A crane's handle hangs on a 4.8 mm wire rope, and this piece joins the two. Heights are from the top face of the handle's housing.

The housing's roof is 12 mm thick, with an M24x1.5 thread through it. An M5 set screw in the housing's side, 7.5 mm below the top face, is tightened against the piece's thread and keeps it from unscrewing. A slip ring sits right under the roof, so nothing may stick out below. The rope ends in a swaged steel sleeve, 12 across and 32 long, which must go in from below and come out again when the rope is renewed. A cable clamp on the roof begins 24 mm from the rope's axis, so keep within 46 mm across.

The rope pulls with up to 1.35 kN. Operators tip the handle up to 25° against the rope, thousands of times, and the wires mustn't break where it comes out. We have to be able to tighten it with an ordinary spanner. Indoor air; 200 a year.

Where the rope comes out decides its life, so I start there. The 8 mm bore opens over the last 20 mm into a bell of 43 mm radius, nine rope diameters. Its wall leans out by about 28° at the mouth, so a handle tipped by 25° still bends the rope over a curve and not over an edge.

The sleeve slides up a 12.5 mm bore from below until it meets the step to 8 mm. That ring has 63 mm² and carries 1.35 kN at 21 MPa. The bore is 32.2 mm deep, so the sleeve ends just above the roof's underside.

It is turned from C45 bar and blackened. The M24x1.5 end is 12 mm long and stops flush with the roof's underside; a relief under the shoulder lets it seat. Above the roof the body is 34 across and 44 high, with flats for a 30 mm spanner. The top edge has a 6 mm chamfer.

CAD program (CadQuery, mm):

```python
"""Rope socket."""

import cadquery as cq

LEAD_IN = 1
SOCKET_D, SOCKET_H, SOCKET_FLATS = 34, 44, 30
SOCKET_THREAD, FERRULE = 24, (12, 32)
SOCKET_BORE, BELL_D, BELL_H, BELL_R = 8, 18, 20, 43  # a tilted handle bends the rope over this bell
SWIVEL_ROOF = 12

ferrule_r = (FERRULE[0] + 0.5) / 2
ferrule_top = FERRULE[1] + 0.2 - SWIVEL_ROOF

socket = (
    cq.Workplane("XZ")
    .moveTo(ferrule_r, -SWIVEL_ROOF)
    .lineTo(ferrule_r, ferrule_top)
    .lineTo(SOCKET_BORE / 2, ferrule_top)
    .lineTo(SOCKET_BORE / 2, SOCKET_H - BELL_H)
    .radiusArc((BELL_D / 2, SOCKET_H), BELL_R)
    .lineTo(SOCKET_D / 2 - 6, SOCKET_H)
    .lineTo(SOCKET_D / 2, SOCKET_H - 6)
    .lineTo(SOCKET_D / 2, 0)
    .lineTo((SOCKET_THREAD - 2.4) / 2, 0)
    .lineTo((SOCKET_THREAD - 2.4) / 2, -3)
    .lineTo(SOCKET_THREAD / 2, -3)
    .lineTo(SOCKET_THREAD / 2, -SWIVEL_ROOF + LEAD_IN)
    .lineTo(SOCKET_THREAD / 2 - LEAD_IN, -SWIVEL_ROOF)
    .close()
    .revolve(360, (0, 0, 0), (0, 1, 0))
)

flats = (  # spanner flats
    cq.Workplane("XY", origin=(0, 0, SOCKET_H / 2))
    .pushPoints([(0, s * (SOCKET_FLATS + 10) / 2) for s in (1, -1)])
    .box(SOCKET_D, 10, SOCKET_H, centered=(True, True, False))
)

result = socket.cut(flats)
```
